Under the lower bay of a delivery robot, a 2.5 mm steel deck overhangs its supports toward the front, and this beam stiffens it on one side. It lies against the deck's underside and on top of a 16 mm round post with an M6 thread; the post's centre is the datum. When somebody leans on the bay's edge, the beam must pass 14 N m of bending over the post. A sensor housing limits the room: its wall runs 20 mm outboard and forward of the datum, at 49 degrees to the robot's cross axis, and turns straight across 87 mm ahead. A cross beam lies 102 mm behind. There is free height below. 6,000 are needed a year, for left and right alike.

To reach well forward in this room, the beam runs parallel to the housing's slanted wall, so it is turned 49 degrees. Along its own length it reaches 98 mm forward of the post and 118 mm back. Its corners then lie 84 mm straight ahead of the post and 99 mm straight behind, 3 mm short of the housing and of the cross beam.

A channel 30 wide and 18 deep, open downward, fits beside the wall and swallows the post's head between its legs. It is laser-cut and bent from 2 mm DC01, then zinc plated. At the post a 7 mm hole weakens the web; the section there still has about 300 mm³, so 14 N m gives 47 MPa. A flat strip of the same width and thickness would have 15 mm³ at the hole and fold.

Two 5.4 mm holes take clinch nuts, 84 mm ahead of the post and 104 mm behind it along the beam, so the deck is screwed down from above with no access from below. All holes lie on the centre line, so one part serves both sides.

The part in FreeCAD (millimetres):

```python
"""Short deck beam."""

import FreeCAD as App
import Part
from FreeCAD import Vector

CLEAR = {3: 3.4, 4: 4.5, 5: 5.5, 6: 6.6}
CLINCH_HOLE = 5.4
SHEET = 2
BEAM = (30, 18)
SHORT_BEAM_ENDS = (-98, 118)


def rounded_block(start, end, half, bottom, top, radius):
    """A block along X with its two long top edges rounded."""
    block = Part.makeBox(end - start, 2 * half, top - bottom, Vector(start, -half, bottom))
    edges = [
        e for e in block.Edges
        if abs(e.CenterOfMass.z - top) < 1e-6 and abs(abs(e.CenterOfMass.y) - half) < 1e-6
    ]
    return block.makeFillet(radius, edges)


def holes(part, places, d, depth=8):
    """Holes in the part, from just over each place to depth under it."""
    for place in places:
        part = part.cut(Part.makeCylinder(d / 2, depth + 0.5, place - Vector(0, 0, depth)))
    return part


def folded(start, end, half, depth, t):
    """A bent strip, open at the bottom; inside radii are one thickness."""
    outside = rounded_block(start, end, half, -depth, 0, 2 * t)
    inside = rounded_block(start - 1, end + 1, half - t, -depth - 1, -t, t)
    return outside.cut(inside)


SHORT_BEAM_HOLES = [Vector(SHORT_BEAM_ENDS[0] + 14, 0, 0), Vector(SHORT_BEAM_ENDS[1] - 14, 0, 0)]


def beam(start, end, screws, posts):
    half, depth = BEAM[0] / 2, BEAM[1]
    channel = folded(start, end, half, depth, SHEET)
    channel = holes(channel, screws, CLINCH_HOLE)
    channel = holes(channel, posts, CLEAR[6] + 0.4)
    return channel


result = beam(*SHORT_BEAM_ENDS, SHORT_BEAM_HOLES, [Vector(0, 0, 0)])
Part.show(result)
```
